- Closes the sampling passage in a transformer's drain plug. Slackened two turns, it must deliver oil into a hose of 6 mm bore.
- Datum: the plug's outer face. From there: M12 thread for 16 mm, core bore 10.25 to a depth of 21.25, then a drill cone down to a 5 mm bore, whose edge lies 22.8 deep.
- The plug is a hexagon 40.8 across flats; the head should stay within it.
- Oil pressure: 0.41 bar at worst.
- Turned with the site's 21 mm open spanner.
- Outdoors, rarely used; 400 a year.

The edge of the 5 mm bore is a ready seat, so the screw ends in a 45 degree cone that closes on it, metal on metal. The nose behind the cone is 8 mm across in a bore of 10.25, which leaves a ring for the oil. A 2.5 mm cross hole there leads into a 4 mm hole along the axis.

The hose goes on a spout of 7 mm. I sink the spout 7 mm into the head, in a recess 17 wide, so that a spanner cannot knock it. The head is 24 across with two flats at 20.8. It stays 2 mm off the plug when shut; otherwise it could land before the cone does.

It is turned from stainless steel 303, cone and thread in one chucking so that they run true, then drilled, milled and left bare. Nearly 12 mm of thread engage, about one diameter.

Blackened free-cutting steel would be cheaper, but blackening hardly slows rust, and the spout and its passage stand open to the rain. Rust would foul the sample, and a screw that has rusted fast may bring the plug out with it and let the tank's oil go. The plug's own thread is zinc-plated steel and can still rust. So the screw goes in with transformer oil on its thread, which fouls no sample, and a 41 mm spanner holds the plug whenever the screw is turned.

CAD program (CadQuery, mm):

```python
"""Sampling screw, stainless steel 303, left bare; head up; z = 0 lies 16 below the plug's outer face. Slackened, it lets oil past its cone and out through the spout that is sunk in its head. The oil presses here with 0.09 bar at 20 C, and still runs at -15."""

from math import radians, tan
import cadquery as cq

COARSE = {3: 0.5, 4: 0.7, 5: 0.8, 6: 1, 8: 1.25, 10: 1.5, 12: 1.75, 16: 2, 20: 2.5}
RELIEF_W = 3
EDGE = 0.5  # broken edges of turned pieces
POINT = tan(radians(31))  # depth of a drill's cone, over its radius
PLUG_TOP, SAMPLER_D, SAMPLER_UNDER, SAMPLER_TOP = 16, 24, 18, 28  # the head's diameter, and heights above z = 0
PLUG_BORE, PLUG_THREAD_L, SAMPLER_THREAD, SAMPLER_END, SAMPLER_NOSE = 5, 16, 12, 3, 8
SAMPLER_FLATS, BLEED_D, CROSS_BLEED_D, BLEED_Z = 20.8, 4, 2.5, 1  # for a 21 spanner
SPOUT_D, SPOUT_L, SPOUT_ROOM = 7, 7, 17  # takes a sampling hose of 6 bore
SEAT_Z = PLUG_TOP - PLUG_THREAD_L - 3 * COARSE[SAMPLER_THREAD] - POINT * (SAMPLER_THREAD - COARSE[SAMPLER_THREAD] - PLUG_BORE) / 2


def turned(corners):
    return cq.Workplane("XZ").polyline(corners).close().revolve(360, (0, 0), (0, 1))


def drilled(d, depth):
    """The room of a blind hole under z = 0, with the drill's point."""
    return turned([(0, 0), (d / 2, 0), (d / 2, -depth), (0, -depth - POINT * d / 2)])


head, r, nose, tip = SAMPLER_D / 2, SAMPLER_THREAD / 2, SAMPLER_NOSE / 2, PLUG_BORE / 2 - 1
neck, relief = r - 0.75 * COARSE[SAMPLER_THREAD], SAMPLER_UNDER - RELIEF_W

body = turned([
    (0, SEAT_Z - 1), (tip, SEAT_Z - 1), (nose, SEAT_Z - 1 + nose - tip),
    (nose, SAMPLER_END), (r - 1.2, SAMPLER_END), (r, SAMPLER_END + 1.2),
    (r, relief), (neck, relief), (neck, SAMPLER_UNDER),
    (head - EDGE, SAMPLER_UNDER), (head, SAMPLER_UNDER + EDGE),
    (head, SAMPLER_TOP - 1.5), (head - 1.5, SAMPLER_TOP), (0, SAMPLER_TOP),
])

bleed = drilled(BLEED_D, SAMPLER_TOP - BLEED_Z + 2).translate((0, 0, SAMPLER_TOP))

flats = (
    cq.Workplane("XY", origin=(0, 0, SAMPLER_UNDER))
    .rarray(1, SAMPLER_FLATS + head, 1, 2)
    .rect(SAMPLER_D, head)
    .extrude(SAMPLER_TOP - SAMPLER_UNDER)
)

spout_room = (
    cq.Workplane("XY", origin=(0, 0, SAMPLER_TOP - SPOUT_L))
    .circle(SPOUT_ROOM / 2)
    .circle(SPOUT_D / 2)
    .extrude(SPOUT_L)
)

cross_bleed = (
    cq.Workplane("XZ", origin=(0, 0, BLEED_Z))
    .circle(CROSS_BLEED_D / 2)
    .extrude(SAMPLER_D / 2, both=True)
)

result = body.cut(bleed).cut(flats).cut(spout_room).cut(cross_bleed)
```
